We bring the contactor's auxiliary connection through the relay to a screw terminal in front. The link carries up to 6 A and isn't touched again after assembly.

From the relay's centreline (x), front face (y) and underside (z):
- The terminal's upright has its rear face at y 14.5, x 14.4 to 20.6, up to z 36.5. The floor behind it is at z 31.5.
- The way back is a lane from x 18.5 to 21.3, with moving levers beyond its inner wall.
- It leaves by a slot in the rear wall, y 48.8 to 50, 1.8 mm wide on x 19.4, floor at z 38.2.
- The upper housing's back is at y 51.7.
- A fork at y 56.3 to 59, open below, on x 8.7, narrows from 2 mm at the mouth to 1.6 mm at z 48.7; its roof is at z 49.5.
- The contactor's clamp grips a 1.6 mm round end there, on z 48.7, with at least 8 mm bare.
- A bare 1.6 mm coil wire runs along x 19.4, z 48.7; stay 5.5 mm from it.

Yearly need: 200,000.

One bent wire does it without a joint on the way. The clamp sets the diameter at 1.6 mm, or 2 mm². Brass is no stiffer than soft copper, but it yields at a higher stress, so it keeps its line better in handling over the 38 mm between terminal and riser. Its higher resistance hardly matters: 0.062 × 0.075/2 = 2.3 mΩ, or 0.08 W at 6 A.

The front end stands against the terminal's upright from z 32. The first bend begins at z 36.6, just above the upright, so 4.5 mm lie flat for brazing. The wire then runs back on z 39, 0.1 mm clear of the lane's inner wall.

At y 53.5 it climbs in a slant from x 19.4 to 8.7. The slant passes the coil wire with 5.6 mm between surfaces.

All bends have a 2.4 mm centreline radius. The last one ends at y 55.9, ahead of the fork. The end at y 72 leaves 13 mm bare, and the wire is tinned for the clamp.

The part in build123d (millimetres):

```python
"""Auxiliary conductor. Here x = 0 is x 19.4 from the relay's centreline; y and z are the relay's."""

from build123d import *

AUX_PITCH = 8.7
AUX_X = [k * AUX_PITCH for k in range(-2, 3)]
LOAD_Y = 9.3
LOAD_Z = 28.5
SEAT_H = 3
TERMINAL_Y = (-5.2, 5.2)
DECK_Z = LOAD_Z + SEAT_H
WIRE_D = 1.6
PIN_Z = 48.7
PIN_END = 72
EXIT_Z, RISER_Y, WIRE_X = 39, 53.5, 19.4


def bent(corners, d):
    with BuildLine() as path:
        FilletPolyline(*corners, radius=1.5 * d)
    return path.wire()


def auxiliary_path():
    """Brings the contactor's auxiliary terminal forward to 14/22."""
    y, across = LOAD_Y + TERMINAL_Y[1] + WIRE_D / 2, AUX_X[3] - WIRE_X
    return bent([(0, y, DECK_Z + 0.5), (0, y, EXIT_Z), (0, RISER_Y, EXIT_Z), (across, RISER_Y, PIN_Z), (across, PIN_END, PIN_Z)], WIRE_D)


path = auxiliary_path()
d = WIRE_D

with BuildPart() as formed:
    with BuildSketch(Plane(path @ 0, z_dir=path % 0)):
        Circle(d / 2)
    sweep(path=path)

result = formed.part
```
